This lever turns the 30 mm stroke of a crimping applicator's ram into strip feed: a pin 92.5 mm below its pivot must swing 22 mm to the left on the downstroke and back on the upstroke, which feeds the strip to the right, yet stand still over roughly the top 6 mm of stroke. The ram's 16 mm roller runs 4 mm left of the pivot axis, from 19.5 to 49.5 mm below it; forward from the frame's pivot face, the frame wall stands at 5 mm (from 10 mm below the pivot down), the roller and its stud fill 9.8 to 22 mm, where the ram's arm begins, and the 11.97 mm pivot journal ends at 19.1 mm under a 17.5 mm head. A feed block 16.44 mm high, centred 69.75 mm below the pivot, slides 8 mm sideways against a face at 18 mm and is locked there; two small plates sit on the left side, feeding takes 17 N at the pin, grease is applied each shift, and 1,000 are made a year.

A closed groove drives the lever both ways. It is 16.3 mm wide for the 16 mm roller: a vertical run gives the standstill, then a 30° slope, joined by a 12 mm radius, swings the lever 13.7°, and 92.5 × sin 13.7° = 22 mm. The groove is 12 mm deep and leaves a 3 mm floor, with the back 1 mm clear of the frame wall.

An 18 mm hub runs on behind the lever and makes the bore 19 mm long. With 0.03 mm of play the pin can wander 0.03 × 92.5 / 19 = 0.15 mm across the strip; without the hub, the 13 mm of lever left there would give 0.21 mm. A 2 mm step at the top takes the bolt head.

The feed block slides in a channel 16.5 mm high and 3 mm deep, with two M4 threads for its lock screw. Roller and pivot work every second, so I mill 42CrMo4, nitride groove and hub, and grind the bore.

The model, in build123d:

```python
"""Cam lever, drawn plumb: x and z count from the pivot axis; y runs backward, with the frame's pivot face at y = 50."""

from typing import NamedTuple
from build123d import *

RIGHT = (1, 0, 0)
BACK = (0, 1, 0)
CUT = Mode.SUBTRACT
PITCH = {3: 0.5, 4: 0.7, 5: 0.8, 6: 1, 8: 1.25}  # ISO metric coarse
EDGE, DRILL_POINT = 0.5, 0.3


class Holes(NamedTuple):
    at: list  # middles of the mouths
    along: tuple
    d: float
    depth: float
    kind: str = "through"  # any of: through, tap, ream, grind, flat, blind
    counterbore: tuple = None  # diameter, depth
    countersink: float = None


STROKE, RAISED = 30, 16  # the ram stands RAISED above bottom dead centre
HIGHEST = STROKE - RAISED + 1
PIVOT_X, PIVOT_Z = -48.5, 136.5
EAR_Y = 50
RAM_Z = 73.5
ROLLER_X = -52.5
ROLLER_Z = 29.5
ROLLER_D = 16
TILT = 5.1
LEVER_X, LEVER_Y, LEVER_TOP, LEVER_BOTTOM = 15, (29, 44), 10.5, -81
HUB_Y, HUB_Z, CHANNEL_Y, CHANNEL_Z = 31, -9.1, 32, (-78, -61.5)
HUB_D = 18  # the hub runs on behind the lever to the frame's ear
LEVER = [(-LEVER_X, LEVER_BOTTOM), (13, LEVER_BOTTOM), (13, CHANNEL_Z[1], 5.5), (19, -56.5, 4), (19, -36), (LEVER_X, -28),
         (LEVER_X, LEVER_TOP - 5), (LEVER_X - 5, LEVER_TOP), (5 - LEVER_X, LEVER_TOP), (-LEVER_X, LEVER_TOP - 5)]
GROOVE_W, GROOVE_Y, SLOPE, SLOPE_L, KNEE_R = 16.3, 41, 30, 26, 12
GROOVE_SHIFT = (GROOVE_W - ROLLER_D) / 2  # the roller bears on the right wall
ROLLER = Vector(ROLLER_X - PIVOT_X, RAM_Z + ROLLER_Z - PIVOT_Z)
ON_SLOPE, DOWN_SLOPE = ROLLER.rotate(Axis.Z, TILT), Vector(0, -1).rotate(Axis.Z, SLOPE)
KNEE = ON_SLOPE - DOWN_SLOPE * ((ON_SLOPE.X - ROLLER.X) / DOWN_SLOPE.X) - Vector(GROOVE_SHIFT, 0)
GROOVE = [Vector(KNEE.X, ROLLER.Y + HIGHEST), KNEE, KNEE + DOWN_SLOPE * SLOPE_L]
PIVOT_D = 12
ANCHOR_Z = -39
ADJUSTER_Z = -74
ANCHOR_SCREWS, KEEPER_SCREWS = [(33, ANCHOR_Z), (39.5, ANCHOR_Z)], [(38, -62.5), (38, ADJUSTER_Z)]
LOCK_X = 1
LOCK_Z = -67
LOCK_PITCH = 8
LEVER_HOLES = {"pivot": Holes([(0, HUB_Y, 0)], BACK, PIVOT_D, EAR_Y - HUB_Y, "grind through"),
               "lock screw": Holes([(LOCK_X + i * LOCK_PITCH, CHANNEL_Y, LOCK_Z) for i in (0, 1)], BACK, 4, 8, "tap"),
               "side screws": Holes([(-LEVER_X, y, z) for y, z in ANCHOR_SCREWS + KEEPER_SCREWS], RIGHT, 3, 3.8, "tap")}


def front(y):
    """Sketch plane (x, z) whose normal points to the front."""
    return Plane.XZ.offset(-y)


def outline(points):
    """A polygon; the third number of a corner is its radius."""
    with BuildSketch() as sketch:
        Polygon(*[p[:2] for p in points], align=None)
        for x, y, radius in (p for p in points if len(p) == 3):
            fillet(sketch.vertices().sort_by_distance((x, y))[0], radius)
    return sketch.sketch


def plate(points, y0, y1, mode=Mode.ADD):
    extrude(front(y0) * outline(points), y1 - y0, dir=BACK, mode=mode)


def centred(width):
    return -width / 2, width / 2


def block(x, y, z, mode=Mode.ADD):
    with Locations((x[0], y[0], z[0])):
        Box(x[1] - x[0], y[1] - y[0], z[1] - z[0], align=Align.MIN, mode=mode)


def rod(d, z0, z1, mode=Mode.ADD):
    with Locations((0, 0, (z0 + z1) / 2)):
        Cylinder(d / 2, z1 - z0, mode=mode)


def turned(profile, mode=Mode.ADD):
    """Revolves (diameter, z) points about the z axis."""
    points = [(0, profile[0][1]), *[(d / 2, z) for d, z in profile if d], (0, profile[-1][1])]
    with BuildPart() as body:
        revolve(Plane.XZ * outline(points), Axis.Z)
    add(body.part, mode=mode)


def facing(point, way):
    return Plane(point, z_dir=way).location


def drill(table):
    for h in table.values():
        with Locations(*[facing(p, h.along) for p in h.at]):
            rod(h.d, -EDGE, h.depth, CUT)
            if h.kind == "tap":
                rod(h.d - PITCH[h.d], 0, h.depth + 2 * PITCH[h.d], CUT)
            if h.kind == "blind":
                turned([(h.d, h.depth), (0, h.depth + DRILL_POINT * h.d)], CUT)
            if h.counterbore:
                rod(h.counterbore[0], 0, h.counterbore[1], CUT)
            if h.countersink:
                turned([(h.countersink, 0), (0, h.countersink / 2)], CUT)


across = centred(3 * LEVER_X)
with BuildPart() as lever:
    plate(LEVER, *LEVER_Y)
    with Locations(facing((0, 0, 0), BACK)):
        rod(HUB_D, LEVER_Y[1], EAR_Y)
    block(across, (LEVER_Y[0], HUB_Y), (HUB_Z, LEVER_TOP), CUT)
    block(across, (LEVER_Y[0], CHANNEL_Y), CHANNEL_Z, CUT)
    with BuildSketch(front(GROOVE_Y)):
        with BuildLine():
            FilletPolyline(*GROOVE, radius=KNEE_R)
            offset(amount=GROOVE_W / 2)
        make_face()
    extrude(amount=GROOVE_Y - LEVER_Y[0], mode=CUT)
    drill(LEVER_HOLES)

result = lever.part
```
